The motor brackets of a small robot hang 12 mm below its floor, so that the wheels turn freely under it. A stack of four equal layers fills that gap at each of four corners: 16 layers a robot, 320 a year.

Datum: the plane of the motor's mounting face, and the motor's centre line seen from above. The bracket presses on the stack with two flanges. They reach from 4 to 40 mm behind the face and out to 41 mm on each side of the centre line. An M4 screw passes through each flange, 26 mm behind the face and 33 mm to the side, and on through the floor.

The wheel pushes up with 26 N, 20.5 mm in front of the face. Neighbouring parts leave room to 4 mm in front of the face and 46 mm to each side. It is used indoors, in dry air.

A 12 mm gap in four layers means 3 mm each, and 3 mm MDF does it without machining. The pieces are small enough to be laser cut from offcuts between larger panels. Glued in fours, they make one block that can't slip apart while the screws go in.

Each layer is a plain rectangle, 42 x 84 mm, from 40 mm behind the motor's face to 2 mm in front. It covers both flanges completely, so their edges don't overhang and dig in. That matters at the front, where the wheel's push tips the bracket upward.

Two 4.5 mm holes let the M4 screws through with 0.25 mm of play all round. The layer is the same on both sides of the centre line, so it can be turned over and one shape serves all four corners. MDF can settle under a clamped screw, so the screws should be checked after the first weeks.

CAD program (CadQuery, mm):

```python
"""Spacer layer. Origin: over the motor's face."""

import cadquery as cq

T = 3  # MDF
SHEET = 2
SPACER = (42, 84)
BRACKET_END = SHEET - SPACER[0]
BOLT_AT, BOLT_Y = 26, 33  # behind the motor's face; to each side
M4_HOLE = 4.5
SIDES = (-1, 1)


result = (
    cq.Workplane("XY")
    .center(BRACKET_END, 0)
    .box(*SPACER, T, centered=(False, True, False))
    .center(-BRACKET_END, 0)
    .pushPoints([(-BOLT_AT, s * BOLT_Y) for s in SIDES])
    .circle(M4_HOLE / 2)
    .cutThruAll()
)
```
